This cover drops over a finished stack of boards in a desktop camera kit and carries a motorised mount. Datum: middle of the rim, x forward, z up, mm.
- Stands on four 4.7 hexagon standoffs, tops z 31.9, at x 25.7 and -23.3, y 38 and -20; M2.5 screws. The plate that carries the stack lies 0.2 below the rim.
- Computer: x -26.8 to 29.2, y -43.5 to 41.5, top z 4.3. End sockets at -y: x -25.1 to 27.5, up to z 20.3.
- USB-C at y 30.3, micro HDMI at 15.5 and 2, audio at -12.5, z 7.3. They face +x or, by the board's layout, -x, ending at x 30.5 to 31.7 or -28.1 to -29.3.
- At +y: memory card x 1.2, by the rim; jack x -8.8, z 27.4; switch x 11.2, z 24.2.
- Two servo plugs rise at y -15.
- Mount at z 39.5: 2.2 screws at x ±15.5, y 7 and 33; screwdriver access at x 5, y 20.
- Upper (driver) board: x -26.05 to 28.45, y -23.5 to 41.5, z 19.3 to 20.9. Its fan draws from above and blows down through it.
- 50 N on top at y -30.
- Indoors; 6,000 a year.

The boards are already standing when the case comes down, so every socket opening in the long walls runs out to the rim and nothing has to be threaded in. ABS, injection-moulded with 2 mm walls; the core forms the room and the -y window, and three slides form the vents and the other side openings.

The load goes into the standoffs. Each has a boss joined to the side wall, with a 5.7 mm cup that centres the hexagon's 5.4 mm corners and a 1.6 mm floor under the screw head. The two rear bosses stand farther from their wall: joined to it by a solid block, they would be 4.7 mm thick from the screw's bore to the outer face, and would sink. So each is cored from below up to the 2 mm lid, which leaves the 2 mm wall, 1.4 mm round the bore and two 1.2 mm ribs from boss to wall.

The computer's edge at x 29.2 would foul a 2 mm front wall, so that wall is thinned to 1.3 mm along it. At the back the sockets end up to 2.9 mm inside the face. One opening 10 mm high there admits whole USB-C and HDMI grips.

Eight slots in the back wall and the upper part of a slotted emblem in front feed the fan. Its air leaves below the upper board, through the rest of the emblem and the idle socket openings. A 16 mm notch lets fingertips reach the card.

The model, in build123d:

```python
"""Case."""

from math import copysign, radians, tan
from build123d import *

DRAFT = 0.6  # degrees, on the deep moulded walls
LEAN = tan(radians(DRAFT))
FAR = 100  # a cut that runs right through
LEAD_IN, ROOT_R = 0.3, 0.6  # chamfer at the mouth of a seat; radius in a moulded corner
PILOT = {1.4: 1.1, 1.7: 1.3, 2: 1.6, 2.2: 1.7}  # cored holes for tapping screws
CLEAR = {1.4: 1.6, 1.6: 1.8, 1.7: 2, 2: 2.3, 2.2: 2.5, 2.5: 2.8, 3: 3.4}
FOOT_H = 4.5
PLATE_T = 3
PI_L = 85
PI_T = 1.5
PI_EDGE = 3.5
POST_X, POST_Y = 24.5, 29
STACK_X, STACK_Y = 1.2, 9  # toward the front wall, so that no socket ends more than 0.45 inside its face and their plugs go home
PI_END = POST_Y + PI_EDGE
POSTS = [(sx * POST_X, sy * POST_Y) for sx in (1, -1) for sy in (-1, 1)]
PILLARS = [(x + STACK_X, y + STACK_Y) for x, y in POSTS]  # the same, in the case
POWER_Y, VIDEO_YS, AUDIO_Y = PI_END - 11.2, (PI_END - 26, PI_END - 39.5), PI_END - 54
AUDIO_Z = 3
SPACER_H = 3
LOWER_H = 15
UPPER_H = 11
DRIVER_T = 1.6
JACK_X = -10
JACK_AXIS = 6.5
SWITCH_AT = (10, 28.5)
SWITCH = (12.7, 6.7, 6.6)
SERVO_HEADER_Y = -24
PLATE_TOP = FOOT_H + PLATE_T
RIM_GAP = 0.2  # the case stands on the standoffs, so no screw bends the plate over its rim
CASE_Z = PLATE_TOP + RIM_GAP
PI_Z = PLATE_TOP + SPACER_H
PI_TOP = PI_Z + PI_T
DRIVER_Z = PI_TOP + LOWER_H
DRIVER_TOP = DRIVER_Z + DRIVER_T
CASE_W, CASE_L, CASE_H, CASE_R, CASE_WALL = 62, 95, 39.5, 1.5, 2
LID_LOW, RAMP_FOOT, RAMP_TOP_Y = 33.3, (-8.2, 35.9), -1.5
WINDOW_W, WINDOW_H = 56, 21.2
NOTCH_H, POWER_NOTCH, VIDEO_NOTCH, AUDIO_NOTCH = 8, 9.4, 7.2, 6.8
PORT_WALL, BOARD_PLAY = 1.3, 0.7  # the front wall is thinned from inside along the computer's edge
PLUG_ROOM, PLUG_ROOM_H, AUDIO_ROOM = 13.2, 10, 9  # back wall: for whole grips, USB-C 12.35 x 6.5 and micro HDMI 11.5 x 7.5
INLET, INLET_PITCH, INLETS, INLET_AT = (2, 12), 4, 8, (17, 28)  # back wall: slots above the driver board that feed the fan
VENT_AT, VENT_SLOT = (16.6, 22.8), 1.3
VENT_BRACKETS = [(15.6, 7.8, 10.8, 12.6), (10.4, 6.4, 7, 9.8)]  # out to, half height there, tip in to, half height there
ARCH_R, ARCH_TOP, ARCH_KNEE, ARCH_TIP = 5, 4.6, -4.6, (3.3, -7.4)
ARCH_TIE = (3, 1)  # width and thickness of a tie in the depth of the arch's crown
LEAD_HOLE = (20, 11)
POST_BOSS_D, POST_FLOOR, POST_BORE = 8, 1.6, 5.2
POST_RIB = 1.2  # two join each rear boss to the back wall, where a solid block would sink
CUP_D, CUP_H = 5.7, 1.2  # in each boss, to centre the case on the standoffs
POST_SEAT = DRIVER_TOP + UPPER_H - CASE_Z
JACK_HOLE, SWITCH_WINDOW, CARD_NOTCH = 11, (18, 12), (16, 16)  # for a plug's grip and for fingertips
BOSS_D, BASE_BOSS_H = 4.6, 5
PAN_X, PAN_Y = 5, 20
BASE_HOLES = [(sx * 15.5 - PAN_X, sy * 13) for sx in (1, -1) for sy in (-1, 1)]
BASE_ACCESS = 5


def prism(plane, points):
    """A polygon on that plane."""
    with BuildSketch(plane) as outline:
        with BuildLine():
            Polyline(*points, close=True)
        make_face()
    return outline.sketch


def both_sides(points):
    """Half an outline, and its mirror image across the second axis."""
    return [*points, *((-u, v) for u, v in reversed(points))]


def patch(plane, u0, u1, v0, v1):
    return prism(plane, [(u0, v0), (u1, v0), (u1, v1), (u0, v1)])


def discs(plane, d, places=((0, 0),)):
    with BuildSketch(plane) as circles:
        with Locations(*places):
            Circle(d / 2)
    return circles.sketch


def mouths(plane, d, places=((0, 0),)):
    """Lead-in chamfers for holes that begin on that plane and run along its normal."""
    with BuildPart() as cones:
        with Locations(plane), Locations(*places):
            Cone(d / 2 + LEAD_IN, d / 2 - LEAD_IN, 2 * LEAD_IN, align=ON_FLOOR)
    return cones.part


def across(y):
    """The plane y = const, with x and z as its axes; it faces -y."""
    return Plane.XZ.offset(-y)


def facing_down(z):
    """The plane z = const, with x and -y as its axes."""
    return Plane((0, 0, z), x_dir=(1, 0, 0), z_dir=(0, 0, -1))


ON_FLOOR = (Align.CENTER, Align.CENTER, Align.MIN)


def case_form(wall=0):
    """The outside of the case, or with a wall its room."""
    with BuildPart() as form:
        with BuildSketch():
            RectangleRounded(CASE_W - 2 * wall, CASE_L - 2 * wall, max(CASE_R - wall, 1))
        extrude(amount=CASE_H + 1, taper=DRAFT)
        lid = [(-CASE_L / 2, LID_LOW), RAMP_FOOT, (RAMP_TOP_Y, CASE_H), (CASE_L / 2, CASE_H)]
        side = [(-CASE_L / 2, 0), *((y, z - wall) for y, z in lid), (CASE_L / 2, 0)]
        extrude(prism(Plane.YZ, side), FAR, both=True, mode=Mode.INTERSECT)
        if wall:
            fillet([e for e in form.edges() if e.center().Z > LID_LOW - 2 * wall and not (abs(e.center().X) < 1 and abs(e.center().Y) < CASE_L / 4)], ROOT_R)
    return form.part


def end_window():
    top = WINDOW_W / 2 - WINDOW_H * LEAN
    return prism(across(-CASE_L / 2 + 2 * CASE_WALL), both_sides([(WINDOW_W / 2, 0), (top, WINDOW_H)]))


def vent_slots():
    """Two pairs of brackets round an arch, on the case's middle plane."""
    with BuildSketch(Plane.YZ) as vent:
        with Locations(VENT_AT):
            for out, knee, tip, high in VENT_BRACKETS:
                upper = [(out, knee), (tip, high), (tip, high - 1.4 * VENT_SLOT), (out - VENT_SLOT, knee - 0.4 * VENT_SLOT)]
                bracket = [*upper, *((y, -z) for y, z in reversed(upper))]
                Polygon(*bracket, align=None)
                Polygon(*[(-y, z) for y, z in reversed(bracket)], align=None)
        with BuildSketch(mode=Mode.PRIVATE) as arch:
            for r, mode in ((ARCH_R, Mode.ADD), (ARCH_R - 1, Mode.SUBTRACT)):
                inset = ARCH_R - r
                with Locations((0, ARCH_TOP - ARCH_R)):
                    Circle(r, mode=mode)
                legs = [(ARCH_TIP[0] - 1.3 * inset, ARCH_TIP[1]), (r, ARCH_KNEE + 0.4 * inset), (r, ARCH_TOP - ARCH_R)]
                Polygon(*both_sides(legs), align=None, mode=mode)
        with Locations(VENT_AT):
            add(arch.sketch)
    return vent.sketch


def board_relief():
    """The room in the front wall for the computer's edge and its audio socket, open at the rim."""
    near, far = STACK_Y + PI_END - PI_L - BOARD_PLAY, STACK_Y + PI_END + BOARD_PLAY
    face, audio = CASE_W / 2 - PORT_WALL, STACK_Y + AUDIO_Y
    with BuildPart() as relief:
        extrude(patch(Plane.XY, 0, face, near, far), NOTCH_H + 1, taper=DRAFT)
        extrude(patch(Plane.XY, 0, face, audio - AUDIO_ROOM / 2, audio + AUDIO_ROOM / 2), PI_TOP + 2 * AUDIO_Z + 2 * BOARD_PLAY - CASE_Z, taper=DRAFT)
    return relief.part


def post_bosses():
    """Bosses for the standoffs, each joined to its side wall; the rear ones are cored between two ribs."""
    low, high, half = POST_SEAT - CUP_H, CASE_H + CUP_H - POST_SEAT, POST_BOSS_D / 2 - POST_RIB
    rear = [(x, y) for x, y in PILLARS if x < 0]
    with BuildPart() as cores:
        for x, y in rear:
            gap = both_sides([(half, low), (half - high * LEAN, CASE_H)])
            extrude(prism(Plane.YZ.offset(x), [(y + u, z) for u, z in gap]), FAR, dir=(-1, 0, 0))
        extrude(discs(Plane.XY.offset(low), POST_BOSS_D, rear), high, taper=-DRAFT, mode=Mode.SUBTRACT)
    with BuildPart() as bosses:
        with BuildSketch(Plane.XY.offset(low)):
            for x, y in PILLARS:
                with Locations((x + copysign(POST_BOSS_D / 2, x), y)):
                    SlotCenterToCenter(POST_BOSS_D, POST_BOSS_D)
        extrude(amount=high, taper=-DRAFT)
        add(cores.part, mode=Mode.SUBTRACT)
    return bosses.part


audio_z = PI_TOP + AUDIO_Z - CASE_Z
base_holes = [(x + PAN_X, y + PAN_Y) for x, y in BASE_HOLES]
with BuildPart() as room:
    add(case_form(CASE_WALL))
    add(board_relief())
    # Bosses for the standoffs, each joined to its side wall, and for the pan base
    add(post_bosses(), mode=Mode.SUBTRACT)
    extrude(discs(Plane.XY.offset(CASE_H - BASE_BOSS_H), BOSS_D, base_holes), BASE_BOSS_H, taper=-DRAFT, mode=Mode.SUBTRACT)
with BuildPart() as vents:
    extrude(vent_slots(), FAR, dir=(1, 0, 0))
    crown = VENT_AT[1] + ARCH_TOP
    tie = patch(Plane.YZ, VENT_AT[0] - ARCH_TIE[0] / 2, VENT_AT[0] + ARCH_TIE[0] / 2, crown - 2, crown + 1)
    extrude(tie, CASE_W / 2 - CASE_WALL - crown * LEAN + ARCH_TIE[1], both=True, mode=Mode.SUBTRACT)
with BuildPart() as case:
    add(case_form())
    add(room.part, mode=Mode.SUBTRACT)
    extrude(end_window(), FAR, dir=(0, -1, 0), mode=Mode.SUBTRACT)
    add(vents.part, mode=Mode.SUBTRACT)
    # Notches for power, video and audio
    with BuildSketch(Plane.YZ):
        for y, w in ((POWER_Y, POWER_NOTCH), *((y, VIDEO_NOTCH) for y in VIDEO_YS)):
            with Locations((STACK_Y + y, 0)):
                Rectangle(w, 2 * NOTCH_H)
        with Locations((STACK_Y + AUDIO_Y, 0)):
            SlotCenterToCenter(2 * audio_z, AUDIO_NOTCH, rotation=90)
    extrude(amount=FAR, mode=Mode.SUBTRACT)
    # Back wall: openings for the same four sockets with their plugs, and the fan's inlet
    with BuildSketch(Plane.YZ):
        with Locations((STACK_Y + (POWER_Y + VIDEO_YS[1]) / 2, 0)):
            RectangleRounded(POWER_Y - VIDEO_YS[1] + PLUG_ROOM, 2 * PLUG_ROOM_H, 1.5)
        with Locations((STACK_Y + AUDIO_Y, 0)):
            SlotCenterToCenter(2 * audio_z, AUDIO_ROOM, rotation=90)
        with Locations(INLET_AT), GridLocations(INLET_PITCH, 1, INLETS, 1):
            SlotOverall(INLET[1], INLET[0], rotation=90)
    extrude(amount=-FAR, mode=Mode.SUBTRACT)
    # Far end: supply jack, switch and memory card
    with BuildSketch(across(CASE_L / 2 - CASE_WALL - 1).shift_origin((STACK_X, CASE_L / 2 - CASE_WALL - 1, 0))):
        with Locations((JACK_X, DRIVER_TOP + JACK_AXIS - CASE_Z)):
            Circle(JACK_HOLE / 2)
        with Locations((SWITCH_AT[0], DRIVER_TOP + SWITCH[2] / 2 - CASE_Z)):
            RectangleRounded(*SWITCH_WINDOW, 4)
        RectangleRounded(CARD_NOTCH[0], 2 * CARD_NOTCH[1], 3)
    extrude(amount=-FAR, mode=Mode.SUBTRACT)
    # Lid: opening for the servo plugs, and screw holes
    with BuildSketch(Plane.XY.offset(POST_SEAT)):
        with Locations((0, STACK_Y + SERVO_HEADER_Y)):
            RectangleRounded(*LEAD_HOLE, 1)
    extrude(amount=FAR, mode=Mode.SUBTRACT)
    extrude(discs(Plane.XY.offset(POST_SEAT), CUP_D, PILLARS), -CUP_H, mode=Mode.SUBTRACT)
    add(mouths(Plane.XY.offset(POST_SEAT - CUP_H), CUP_D, PILLARS), mode=Mode.SUBTRACT)
    extrude(discs(Plane.XY, CLEAR[2.5], PILLARS), FAR, mode=Mode.SUBTRACT)
    extrude(discs(Plane.XY.offset(POST_SEAT + POST_FLOOR), POST_BORE, PILLARS), CASE_H - POST_SEAT, taper=-DRAFT, mode=Mode.SUBTRACT)
    extrude(discs(Plane.XY, PILOT[2.2], base_holes), FAR, mode=Mode.SUBTRACT)
    add(mouths(facing_down(CASE_H), PILOT[2.2], [(x, -y) for x, y in base_holes]), mode=Mode.SUBTRACT)
    # A driver reaches the pan servo's centre screw through this
    extrude(discs(Plane.XY, BASE_ACCESS, [(PAN_X, PAN_Y)]), FAR, mode=Mode.SUBTRACT)

result = case.part
```
